- One of four legs that hold a putty hopper above a robot's steel deck, leaving room for a valve and strainer beneath.
- Deck: 10 thick, with M10 threads at the corners of a 248 mm square.
- Hopper collar: 6 thick, its underside 161 above the deck, with 9 mm holes on the same square.
- The hopper is lowered onto the legs and screwed down from above.
- Full hopper: about 120 kg, so 0.3 kN a leg at rest, 0.6 kN when braking, and 60 N sideways.
- Wet putty and rinsing water run down it.
- 800 a year are needed.

The job is a spacer with a thread at each end. Round bar in S235, 20 mm across, is sawn to 161 mm and drilled in a jig; zinc plating protects it from the rinsing water.

The load hardly matters: 0.6 kN on 314 mm² is 2 MPa, and 60 N sideways adds about 12 at most. The threads set the diameter, since 20 mm leaves 5 mm of wall round an M10.

The lower end has an M10 thread, 16 deep, for a stud that also screws into the deck, so no flange or weld is needed and a leg can be replaced. The upper end has an M8 thread, 16 deep, that takes the collar's screw. Different threads suit the two neighbours' holes. All four legs are alike, and their sawn length sets the hopper's height.

The part in FreeCAD (millimetres):

```python
"""Hopper post, upright about its own axis. z is counted from the floor, so its foot stands on the deck at z = 303."""

import FreeCAD as App
import Part
from FreeCAD import Vector

PITCH = {2.5: 0.45, 3: 0.5, 4: 0.7, 5: 0.8, 6: 1, 8: 1.25, 10: 1.5, 12: 1.75, 16: 1.5, 20: 1, 24: 1.5}
Z = Vector(0, 0, 1)
DECK_Z = 303
HOPPER_Z = (470, 1385)
COLLAR_T = 6


def hole(shape, place, out, d, depth):
    """Cut a blind hole at place; out is the face's outward normal."""
    return shape.cut(Part.makeCylinder(d / 2, depth, place, -out))


def tapped(shape, place, out, m, depth):
    """Blind threads, drilled three pitches deeper."""
    shape = hole(shape, place, out, m, depth)
    return hole(shape, place, out, round(m - PITCH[m], 1), depth + 3 * PITCH[m])


top = HOPPER_Z[0] - COLLAR_T
post = Part.makeCylinder(20 / 2, top - DECK_Z, Vector(0, 0, DECK_Z))
post = tapped(post, Vector(0, 0, top), Z, 8, 16)
post = tapped(post, Vector(0, 0, DECK_Z), -Z, 10, 16)

result = post.removeSplitter()
Part.show(result)
```
